Optical sensor heads stand in pairs on the outer decks of a satellite. Each needs a wall around it against light and handling knocks. Four a year.

From the centre of the head's foot, on the deck:

- The head is 96 mm across and 135.5 high to its shoulder, and is screwed to the deck by itself. From there a baffle, 60 mm across, looks out through the lid and ends at 151 mm. Neither must be touched.
- A flat lid, 110 mm square, closes the top at 136 mm, but for a 60.4 mm hole round the baffle. Four M4 studs at (±46, ±46) run from the lid into the deck and clamp whatever lies between.
- The neighbouring housing's centre is 111 mm away along x.
- The side facing -y carries a 70 mm square plate, centred 88 mm up, with four M3 screws 56 mm apart each way.
- Open space; 15 g at launch.

With the lid's studs doing the clamping, the housing needs no flange or foot. A length of square tube is enough: 6061, 110 mm across with a 3 mm wall, sawn to 136 mm.

The pitch of 111 mm decides the outside, leaving 1 mm between neighbours. Inside, 104 mm leaves 4 mm around the head, and the studs pass in the corners, 4 mm from the walls. The head's shoulder lies 0.5 mm below the lid, so the clamping force goes through the tube and not through the optics.

The only machining is four M3 threads for the side plate. Three millimetres of wall give six turns at 0.5 pitch, enough for a plate that carries only itself.

CAD program (build123d, mm):

```python
"""Scanner housing."""

from build123d import *

HOUSINGS = {"Scanner": (110, 136, 60, 12), "Detector": (90, 65, 44, 6), "Sun sensor": (70, 96, 30, 6)}  # side, height, baffle across and high
HOUSING_WALL = 3
HOUSING_R = 6
SIDE_COVER_Z = 88
SIDE_COVER_PITCH = 56
CUT = Mode.SUBTRACT
BASE = (Align.CENTER, Align.CENTER, Align.MIN)
CENTRE = [(0, 0)]


def corners(w, h):
    return [(x * w / 2, y * h / 2) for x in (-1, 1) for y in (-1, 1)]


def bore(d, depth, start, along):
    """A hole that enters at start."""
    with Locations(Plane(start, z_dir=along)):
        Cylinder(d / 2, depth, align=BASE, mode=CUT)


def rounded(w, h, r, at=CENTRE):
    with BuildSketch() as s:
        with Locations(*at):
            RectangleRounded(w, h, r)
    return s.sketch


def slab(sketch, z0, z1, mode=Mode.ADD):
    extrude(Pos(0, 0, z0) * sketch, amount=z1 - z0, dir=(0, 0, 1), mode=mode)


SIDE_COVER_SCREWS = corners(SIDE_COVER_PITCH, SIDE_COVER_PITCH)
kind = "Scanner"

side, height = HOUSINGS[kind][:2]
with BuildPart() as p:
    slab(rounded(side, side, HOUSING_R), 0, height)
    slab(rounded(side - 2 * HOUSING_WALL, side - 2 * HOUSING_WALL, HOUSING_R - HOUSING_WALL), 0, height, CUT)
    for x, z in SIDE_COVER_SCREWS * (kind == "Scanner"):
        bore(3, HOUSING_WALL, (x, -side / 2, SIDE_COVER_Z + z), (0, 1, 0))

result = p.part
```
